- One supply takes two of these, 400,000 a year. They carry line and neutral through a mains noise filter, 1.1 A each at up to 240 V.
- Inductance: about 5 mH each. The closed core gives 3.5 µH per turn squared.
- Loss: at most 0.2 W each when hot.
- Seat: one section of a two-section bobbin, 4.15 mm between cheeks. The tube is 8.4 x 6.9 mm with 1.2 mm corner radii, and the cheeks rise 5 mm above it.
- Insulation: 2.5 mm between the two windings, over a middle cheek 0.9 to 1.1 mm thick.
- Ends: two 1 mm pins, 7.3 mm from the bobbin's middle along its axis and 5 mm to either side. They are bare from the circuit board up to 2.8 mm, where the cheeks and pin bar begin.
- Wound to the same hand, their mains fluxes cancel.
- Air around the case: 50 °C.

Inductance sets the turns: 38² x 3.5 µH = 5 mH. They are wound in enamelled copper straight onto the bobbin, on a spindle, before the core closes the way.

The wire is 0.6 mm. A mean turn is 42 mm, so the length is 1.6 m and the hot resistance about 0.13 Ω. At 1.1 A that loses 0.16 W; 0.5 mm wire would lose 0.22 W. In a section 4.15 mm wide and 4.2 mm deep, 0.6 mm wire fills 62% with copper, while 0.7 mm would need 84%, more than round enamelled wire can pack.

The build stops at 4.2 mm, 0.8 mm below the cheeks' rims. The path to the other winding is then at least 0.8 + 0.9 + 0.8 = 2.5 mm.

Both leads drop below the cheek, run out to their pins 1.4 mm above the board and go twice round them. If they stopped at the pins' near sides, nothing would hold them for winding and soldering. The two turns take about 10 mm of wire a lead and stand 1.2 mm high, from 0.8 to 2.0 mm above the board, so the bare 2.8 mm has room for them. Both windings have the same hand, so one set-up makes both.

CAD program (build123d, mm):

```python
"""Choke winding. Both lie on one leg and are of one hand: the line current goes round it one way and comes back the other, so its fluxes cancel."""

from build123d import *

PLAY = 0.2
PIN_D = 1
CHEEK = 1.1
BAR_Z = 2.8
CHOKE_BUILD = 4.2
CHOKE_WIRE = 0.6
CHOKE_PINS = 10
CHOKE_ROWS = 14.6
U_T = 6
U_LEG = 4.5
SPOOL_L, SPOOL_WALL, SPOOL_R, SPOOL_RIM = 11.6, 1, 1.2, 5
SPOOL_W, SPOOL_H, SECTION_W = U_T + 2 * (PLAY + SPOOL_WALL), U_LEG + 2 * (PLAY + SPOOL_WALL), (SPOOL_L - 3 * CHEEK) / 2
CHOKE_Z = BAR_Z + SPOOL_RIM + SPOOL_H / 2
CUT = Mode.SUBTRACT


def row(count, pitch):
    return [(k - (count - 1) / 2) * pitch for k in range(count)]


def bent_wire(d, radius, *points):
    with BuildPart() as wire:
        with BuildLine():
            FilletPolyline(*points, radius=radius)
        with BuildSketch(Plane(points[0], z_dir=Vector(points[1]) - Vector(points[0]))):
            Circle(d / 2)
        sweep()
    return wire.part


CHOKE_PLANE = Plane((0, 0, CHOKE_Z), x_dir=(-1, 0, 0), z_dir=(0, 1, 0))

middle, low = (SECTION_W + CHEEK) / 2, BAR_Z / 2
with BuildPart() as coil:
    with BuildSketch(CHOKE_PLANE.offset(middle)):
        RectangleRounded(SPOOL_W + 2 * CHOKE_BUILD, SPOOL_H + 2 * CHOKE_BUILD, SPOOL_R + CHOKE_BUILD)
        RectangleRounded(SPOOL_W, SPOOL_H, SPOOL_R, mode=CUT)
    extrude(amount=SECTION_W / 2, both=True)
    for x in row(2, CHOKE_PINS):
        add(bent_wire(CHOKE_WIRE, CHOKE_WIRE, (x, middle, BAR_Z + SPOOL_RIM / 2), (x, middle, low), (x, CHOKE_ROWS / 2, low)))
        with Locations((x, CHOKE_ROWS / 2, low)):  # twice round the pin
            Cylinder(PIN_D / 2 + CHOKE_WIRE, 2 * CHOKE_WIRE)
            Cylinder(PIN_D / 2, 2 * CHOKE_WIRE, mode=CUT)

result = coil.part
```
